Wanted: the base for a gear motor that charges the spring of a circuit breaker. It also joins two upright plates at their lower front and fixes them to the truck's floor.

- Plates: 10 mm thick, 220 mm apart inside. Each has two Ø9 holes, 18 mm in front of and behind the motor's shaft and 10 mm above the floor.
- Floor: 4 mm sheet, bolted from below through two Ø11 holes, 70 mm to either side of the middle and in line with the motor's shaft.
- Motor: its shaft runs across the plates, 49 mm above the floor and 29 mm above the motor's foot. The foot has four M6 threads, 20 mm in front of and behind the shaft, and 12 mm to the left and 32 mm to the right of the middle.
- Stall torque 20 N m.
- The motor must be replaceable with the base left in place. Its screws may drop out through holes in the floor.
- 400 a year, indoors.

The shaft's height leaves 49 − 29 = 20 mm between floor and motor, and a solid bar fills that exactly. It is S235 flat bar of 60 × 20 mm, with its ends milled to 220 mm so that it also sets the plates' distance, and zinc plated.

The motor's screws come from below, through 6.6 mm holes. Their heads sit in Ø11 recesses 8 mm deep, clear of the floor, and can be reached through it. The motor then comes off while the bar still holds the plates. A stall puts 20 N m / 40 mm = 500 N on two screws. The width of 60 mm leaves 4.5 mm of steel outside the recesses.

Each end has two M8 threads, 20 mm deep, for the plates. Two M10 threads run through the bar for the floor's bolts, so no loose nuts are needed under the motor.

CAD program (FreeCAD, mm):

```python
"""Motor bar."""

import math

import FreeCAD as App
import Part
from FreeCAD import Vector

floor_z = 66
plate_y = 110
bar_bolt_y = 70
motor_foot, motor_screws = floor_z + 20, [(x, y) for x in (-20, 20) for y in (-12, 32)]
PITCH = {3: 0.5, 4: 0.7, 5: 0.8, 6: 1, 8: 1.25, 10: 1.5, 12: 1.75, 16: 2}
Y, Z = Vector(0, 1, 0), Vector(0, 0, 1)


def tapped(d, mouth, depth, *spots):
    """Blind threads; the core hole runs three pitches further. A negative depth goes against the Y axis."""
    way = Y * math.copysign(1, depth)
    core = round(d - PITCH[d] + 0.01, 1)
    holes = []
    for x, z in spots:
        start = Vector(x, mouth, z)
        holes.append(Part.makeCylinder(d / 2, abs(depth), start, way))
        holes.append(Part.makeCylinder(core / 2, abs(depth) + 3 * PITCH[d], start, way))
    return holes


height = motor_foot - floor_z
bar = Part.makeBox(60, 2 * plate_y, height, Vector(-30, -plate_y, 0))

holes = []
for s in (-1, 1):
    holes += tapped(8, s * plate_y, -s * 20, (-18, 10), (18, 10))
for y in (-bar_bolt_y, bar_bolt_y):
    holes.append(Part.makeCylinder(10 / 2, height + 2, Vector(0, y, -1), Z))
for x, y in motor_screws:
    holes.append(Part.makeCylinder(6.6 / 2, height + 2, Vector(x, y, -1), Z))
    holes.append(Part.makeCylinder(11 / 2, 8, Vector(x, y, 0), Z))

result = bar.cut(holes)
Part.show(result)
```
